- Yearly need: 20,000.
- It closes the rear of a lamp's swivel barrel, and turns with it on a fixed brass journal.
- Datum: the fixed arm's end face, z = 0. The arm is 16 mm across and must not rub.
- Journal: 11.45 mm across up to z = 14, where a 13 mm flange begins. A spring presses this piece against the flange with 334 N.
- Barrel: 16 mm outside, rear face at z = 9.5, with an M14x0.5 internal thread 6 mm deep.
- Stop pin: 2 mm across, from z = 0.3 to 6.3, centred 5.75 mm off the axis, half sunk in the journal. It can swing 19 degrees each way there. The barrel must turn 350 degrees in all.
- Visible, brass-coloured; greased inside.

The ring is a bearing, a thread and a stop in one. Free-cutting steel cuts the fine thread cleanly, and brass plate with lacquer gives the colour for less than solid brass.

The bore is 11.5 mm, 0.05 over the journal. The outside is 16 mm, flush with arm and barrel, and starts at z = 0.3 so that it clears the arm. The nose ends at z = 14 and rubs on the flange; 334 N over about 21 mm² is 16 MPa, which suits greased brass on steel.

The M14x0.5 thread has a relief 1.1 mm long behind it, so that the barrel seats on the shoulder. The relief's wall is 0.9 mm. The spring's force runs from the thread forward to the nose and does not cross it; what loads it is the thread's tightening, 29 MPa for each kN over 35 mm², and any bending from the lamp's head.

For the stop, a 2 mm groove, 6.6 mm deep from the arm's face, runs 156 degrees each way and leaves a lug. With the pin's own 19 degrees that makes 2 x 175 = 350.

CAD program (CadQuery, mm):

```python
"""Closing ring."""

import math

import cadquery as cq

EDGE = 0.2
SWIVEL_D = 16
RING_GAP = 0.3
SEAM = 9.5
PLAY = 0.05
RING_BORE = 11.5
RING_THREAD = 14
RING_END = 14
RING_RELIEF_D, RING_RELIEF_L = 13.3, 1.1
PIN_D = 2
GROOVE_END = 6.6
GROOVE_SWING = 156
GROOVE_R = RING_BORE / 2 + PLAY

r, nose, root, bore = SWIVEL_D / 2, RING_THREAD / 2, RING_RELIEF_D / 2, RING_BORE / 2
ring = (
    cq.Workplane("XZ")
    .polyline([(bore, RING_GAP), (r - EDGE, RING_GAP), (r, RING_GAP + EDGE), (r, SEAM - EDGE), (r - EDGE, SEAM), (root, SEAM),
               (root, SEAM + RING_RELIEF_L), (nose, SEAM + RING_RELIEF_L), (nose, RING_END - nose + root), (root, RING_END),
               (bore + EDGE, RING_END), (bore, RING_END - EDGE)])
    .close()
    .revolve(360, (0, 0, 0), (0, 1, 0))
)

# the groove leaves a lug that drives the stop pin
outer, inner = GROOVE_R + PIN_D / 2, GROOVE_R - PIN_D / 2
c, s = math.cos(math.radians(GROOVE_SWING)), math.sin(math.radians(GROOVE_SWING))
groove = (
    cq.Workplane("XY")
    .moveTo(outer * c, -outer * s)
    .threePointArc((outer, 0), (outer * c, outer * s))
    .tangentArcPoint((inner * c, inner * s), relative=False)
    .threePointArc((inner, 0), (inner * c, -inner * s))
    .tangentArcPoint((outer * c, -outer * s), relative=False)
    .close()
    .extrude(GROOVE_END)
)

result = ring.cut(groove)
```
